Design the rear half of the insulating case round the contacts of a 690 V, 3,200 A three-pole breaker; 2,000 a year. Datum: the middle lower bar's centre and the front half's joint face.

- Six copper bars, 80 x 30 mm, the upper 95 long, the lower 88, leave rearward: poles 115 apart, rows 112. Two M8 bolts hold each down, 28 off its middle, 45 back (upper) or 38 (lower). Both screw into a nut bar of non-magnetic stainless steel, 74 x 16 x 8, that lies under the bar's seat.
- A transformer 102 x 76 x 28 goes round each lower bar from behind. The leads of all three run forward under the case, 85 left of the middle, in a bundle 7 thick.
- Each moving contact turns on a 10 x 110 pin in the joint face, 5 down.
- Arc chutes 95 wide enter from above, to 59 back; caps sit 236 up.
- Steel sides stand 354 apart, and 374 from 195 up.
- Screws: M6 for each side, 50 back, 25 down and 125 up; M5 for each cap, 69 back on the pole's middle; M4 for the transformers' cover, 57.5 to each side of the datum.
- Room: 52.8 down within 45 of the middle, 89 back, but only 85 back at the shutter's springs, which stand 53 to 62 off the middle, from 37 down to 68 up.
- Arcs bring heat and gas pressure. At 220 kA, neighbouring bars push each other with 2e-7 x 220000²/0.115 = 84 kN/m. A pole's own two bars carry opposite currents, and push each other apart with 2e-7 x 220000²/0.112 = 86 kN/m.

Bulk moulding compound (BMC), a glass-filled polyester, withstands arc heat and doesn't soften on hot bars. Compression moulding forms chambers, seats and bar openings together.

- Three chambers, 104 mm wide, leave 11 mm walls between poles. The rear wall is 8 mm.
- An upper bar takes 84 x 0.095 = 8 kN. Borne by the rear wall alone, that is 8000/(8 x 30) = 33 MPa. A lower bar takes 84 x 0.088 = 7.4 kN on only 5 mm of wall: 7400/(5 x 30) = 49 MPa. BMC bears over 100 MPa in compression. The lower bar's middle lies 23 mm behind its wall, so it also leans on its transformer.
- Four ribs carry each bar, and each bolt passes between two of them.
- An upper bar is also lifted, with 86 x 0.095 = 8.2 kN. Its opening leaves 0.8 mm above it, and 0.7 at the wall's front, where the draft narrows it. With that gap empty, the ribs take the lift from the nut bar, whose edge lies 19 mm before the wall. Even if the bar stays level, they bend at 8200 x 19/2/(4 x 5.6 x 14²/6) = 106 MPa, and BMC breaks at about 100. So a packing of glass laminate, 80 x 8 x 0.5, is pushed in above each upper bar once it is bolted down, and bedded in epoxy that fills the rest. The wall then takes the lift, at 8200/(80 x 8) = 13 MPa.
- A lower bar is pressed down, with 86 x 0.088 = 7.6 kN. With nothing under its middle, it tips over its wall's rear edge, 23 mm before that middle, and its bolts, 14 mm before that edge, pull the ribs up with 7.6 x 23/14 = 12.5 kN. They bend at 12500 x 9/(4 x 5.6 x 14²/6) = 154 MPa, and can crack before the bar has crossed the 1 mm of air to its transformer. So each transformer is set in epoxy in its pocket, and a packing of glass laminate, 78 x 28 x 0.9, is bedded below the bar in the transformer's window. The bar's middle then rests on the transformer, at 7600/(78 x 28) = 3.5 MPa, and the pocket's sides can take the load in shear, at 7600/(2 x 28 x 76) = 1.8 MPa.
- The transformers sit in pockets 28 mm deep, with 5 mm of wall between them and the arc chambers.
- Half-round seats in the joint face let the pivot pins be laid in before closing.
- Tongues 5 mm high on the walls block a straight path for gas through the joint from pole to pole, and to the steel sides as far as 195 up. Across the floor the joint is flat and 8 mm deep, and can leak downward. Before the case is closed, a bead of heat-resistant silicone must be laid there, and on the outer walls' joint above 195 up. Four corner bolts and four screws on the inner walls hold it shut.
- Two ribs behind, 7 mm high, lengthen the surface path between upper bars from 35 to 49 mm.

The part in FreeCAD (millimetres); the glass laminate packings, the epoxy and the silicone bead go in at assembly, and aren't drawn:

```python
"""Rear case. The brief's datum lies at (0, 205, 110); y points to the rear and z up."""

import FreeCAD as App
import Part
from FreeCAD import Vector
from math import cos, pi, radians, sin, tan

SIDES = (-1, 1)  # left, right
REAR = Vector(0, 1, 0)
UP = Vector(0, 0, 1)
DRAFT = 0.5
POLE_PITCH, LOWER_Z, ROW_PITCH = 115, 110, 112
POLES = (-POLE_PITCH, 0, POLE_PITCH)
WALL_X = POLE_PITCH / 2
UPPER_Z = LOWER_Z + ROW_PITCH
BAR_W, BAR_T, CHAMBER_W = 80, 30, 104
CASE_X, CASE_SPLIT, CASE_REAR, CASE_Z, CASE_WALL = 177, 205, 285, (58, 346), 8
LOWER_TIE_BOLTS, UPPER_TIE_BOLTS = ([(s * x, z) for s in SIDES] for x, z in ((164, 66), (173.5, 335.5)))
TIE_BOSS, CASE_EAR = 21.5, (186, 305)  # the boss round each bolt
LOWER_CASE_SCREWS, UPPER_CASE_SCREWS = ([(s * WALL_X, z) for s in SIDES] for z in (68, 337))  # they draw the walls between the poles together
CASE_SCREW_Y = 254.5
TONGUE = (4.4, 5)
TONGUES = [(s * x, 78, top) for s in SIDES for x, top in ((WALL_X, 328), (WALL_X + POLE_PITCH, 305))]  # x, and z from, to
CHEEK_BOLTS = [(255, z) for z in (85, 235)]
CARRIER_AT = (CASE_SPLIT, 105)
BAR_BOLT_X = 28
UPPER_BAR_BOLT_Y, LOWER_BAR_BOLT_Y = 250, 243
SEAT_H = 14
DUCT_X = -85
DUCT = (10, 9)
CT_SIZE = (102, 76)
CT_Y = 257
CT_SCREWS = [(s * WALL_X, LOWER_Z) for s in SIDES]
CHUTE_Y = 264
CHUTE_X = 42
CHUTE_SCREW_Y = 274
INSERTS = [  # self-tapping inserts: thread, mouth, way out
    *((4, Vector(x, CASE_REAR, z), REAR) for x, z in CT_SCREWS),
    *((6, Vector(s * CASE_X, y, z), Vector(s, 0, 0)) for s in SIDES for y, z in CHEEK_BOLTS),
    *((5, Vector(x, CHUTE_SCREW_Y, CASE_Z[1]), UP) for x in POLES),
]


def inset(length, taper):
    return abs(length) * tan(radians(taper))


def ring(centres, r, y):
    """A wire across y round circles of radius r, anticlockwise from the top right one."""
    sweep = 2 * pi / len(centres)
    arcs = [[Vector(x + r * cos(a * sweep), y, z + r * sin(a * sweep)) for a in (i, i + 0.5, i + 1)]
            for i, (x, z) in enumerate(centres)]
    edges = []
    for arc, following in zip(arcs, arcs[1:] + arcs[:1]):
        edges.append(Part.Arc(*arc).toShape())
        edges.append(Part.LineSegment(arc[2], following[0]).toShape())
    return Part.Wire(edges)


def drafted(centres, r, y0, y1, taper):
    """A rounded prism that narrows from y0 to y1."""
    return Part.makeLoft([ring(centres, r, y0), ring(centres, r - inset(y1 - y0, taper), y1)], True, True)


def pads(points, width, height, r, y0, y1, taper=DRAFT):
    """Rounded blocks round points in (x, z), narrowing from y0 to y1."""
    u, v = width / 2 - r, height / 2 - r
    return [drafted([(x + u, z + v), (x - u, z + v), (x - u, z - v), (x + u, z - v)], r, y0, y1, taper)
            for x, z in points]


def blocks(points, width, height, y0, y1):
    """Sharp-edged blocks round points in (x, z), narrowing from y0 to y1."""
    d = inset(y1 - y0, DRAFT)
    a, b = (0, d) if y0 < y1 else (d, 0)
    u, v = width / 2, height / 2
    return [Part.makeWedge(x - u + a, min(y0, y1), z - v + a, z - v + b, x - u + b,
                           x + u - a, max(y0, y1), z + v - a, z + v - b, x + u - b)
            for x, z in points]


def discs(points, d, y0, y1, taper=DRAFT):
    """Cones round points in (x, z), narrowing from y0 to y1."""
    return [Part.makeCone(d / 2, d / 2 - inset(y1 - y0, taper), abs(y1 - y0), Vector(x, y0, z), Vector(0, y1 - y0, 0))
            for x, z in points]


INSERT = {4: (6, 8), 5: (7, 8), 6: (8, 8)}  # outer thread, length
INSERT_PILOT = 0.9  # of the outer thread


def insert_seats():
    """A hole for each insert, and beyond those that open to the rear, room for the screw's tip."""
    holes = []
    for d, at, out in INSERTS:
        outside, length = INSERT[d]
        r = INSERT_PILOT * outside / 2
        holes.append(Part.makeCone(r, r - inset(length, DRAFT), length, at, out * -1))
        if out.y:
            holes.append(Part.makeCylinder((d + 0.4) / 2, length + 3, at, out * -1))
    return holes


# the block, bolt holes, pivot seats and the chutes' openings
(low, top), (ear, under) = CASE_Z, CASE_EAR
depth = CASE_REAR - CASE_SPLIT
right = [(CASE_X, low), (CASE_X, under), (ear, under + 1), (ear, top)]
points = [Vector(x, CASE_SPLIT, z) for x, z in right + [(-x, z) for x, z in right[::-1]]]
part = Part.Face(Part.makePolygon(points + points[:1])).extrude(Vector(0, depth, 0))
part = part.makeFillet(2, [e for e in part.Edges if e.BoundBox.YLength > depth - 1 and e.CenterOfMass.z > under - 1])

for s in SIDES:
    middle = (s * (CASE_SPLIT + CASE_REAR) / 2, (under + 6 + 325) / 2)
    recess = pads([middle], depth - 12, 325 - under - 6, 3, -ear, 2 - CASE_X, taper=2)[0]
    part = part.cut(recess.rotated(Vector(0, 0, 0), Vector(0, 0, 1), s * 90))

points = [Vector(-CASE_X, y, z) for y, z in ((CASE_SPLIT, low), (CASE_REAR, low), (CASE_REAR, low + inset(depth, DRAFT)))]
part = part.cut(Part.Face(Part.makePolygon(points + points[:1])).extrude(Vector(2 * CASE_X, 0, 0)))
part = part.fuse(discs(LOWER_TIE_BOLTS, TIE_BOSS + 1.5, CASE_SPLIT, CASE_REAR))

floor, wall = CT_Y - 5, CASE_REAR - CASE_WALL
part = part.cut(pads([(x, (low + top) / 2) for x in POLES], CHAMBER_W, top - low - 2 * CASE_WALL, 3, CASE_SPLIT, floor))
# above the transformers the chambers reach the rear wall
part = part.cut(pads([(x, 245) for x in POLES], CHAMBER_W - 2, 182, 3, floor, wall))

inside = Part.makeBox(2 * CASE_X - 4, CASE_REAR, top - 1, Vector(2 - CASE_X, 0, 0))
bosses = discs(LOWER_TIE_BOLTS, TIE_BOSS, floor, CASE_SPLIT)
bosses += [boss.common(inside) for boss in discs(UPPER_TIE_BOLTS, TIE_BOSS, wall, CASE_SPLIT)]
bosses += discs(LOWER_CASE_SCREWS, 17, floor, CASE_SPLIT)
bosses += discs(UPPER_CASE_SCREWS, 17, wall, CASE_SPLIT)
bosses += pads([(DUCT_X, low + DUCT[1] - 1)], DUCT[0] + 9, 11, 2, floor, CASE_SPLIT)  # roofs the leads' groove
part = part.fuse(bosses)

part = part.cut(discs(LOWER_TIE_BOLTS + UPPER_TIE_BOLTS, 9.7, CASE_REAR, CASE_SPLIT)
                + pads([(DUCT_X, low)], DUCT[0], 2 * DUCT[1], 2, CASE_REAR, CASE_SPLIT))
part = part.cut(blocks([(x, top) for x in POLES], 2 * CHUTE_X + 12, 2 * CASE_WALL + 8, CASE_SPLIT, CHUTE_Y + 2))
part = part.cut([Part.makeCylinder(5, 110.4, Vector(x - 55.2, *CARRIER_AT), Vector(1, 0, 0)) for x in POLES])

part = part.cut(pads([(x, LOWER_Z) for x in POLES], CT_SIZE[0] + 1, CT_SIZE[1] + 1, 8.5, CASE_REAR, CT_Y))
for bolt_y, z, root in ((UPPER_BAR_BOLT_Y, UPPER_Z, wall), (LOWER_BAR_BOLT_Y, LOWER_Z, floor)):  # each bolt passes between two ribs that carry the conductor
    seat, front = z - BAR_T / 2, bolt_y - 9
    ribs = [(x + u * BAR_BOLT_X + s * 7, seat - SEAT_H / 2) for x in POLES for u in SIDES for s in SIDES]
    part = part.fuse(blocks(ribs, 5.6, SEAT_H, root, front))
    part = part.cut(blocks([(x, z + 0.2) for x in POLES], BAR_W + 1.2, BAR_T + 1.2, CASE_REAR, root))  # the gap above an upper bar takes its packing
part = part.cut(discs([(s * WALL_X, 147) for s in SIDES], 7.5, CASE_REAR, CT_Y - 2, taper=1))  # cores where the walls meet
part = part.cut(discs(LOWER_CASE_SCREWS + UPPER_CASE_SCREWS, 12, CASE_REAR, CASE_SCREW_Y))
part = part.cut(discs(LOWER_CASE_SCREWS + UPPER_CASE_SCREWS, 7.3, CASE_SPLIT, CASE_SCREW_Y))
part = part.fuse([drafted([(x, z1), (x, z0)], TONGUE[0] / 2, CASE_SPLIT, CASE_SPLIT - TONGUE[1], 2) for x, z0, z1 in TONGUES])
part = part.fuse(pads([(s * WALL_X, 256) for s in SIDES], 6, 144, 2, CASE_REAR, CASE_REAR + 7, taper=2))  # they lengthen the creepage path between the upper bars
part = part.cut(insert_seats())

result = part.removeSplitter()
Part.show(result)
```
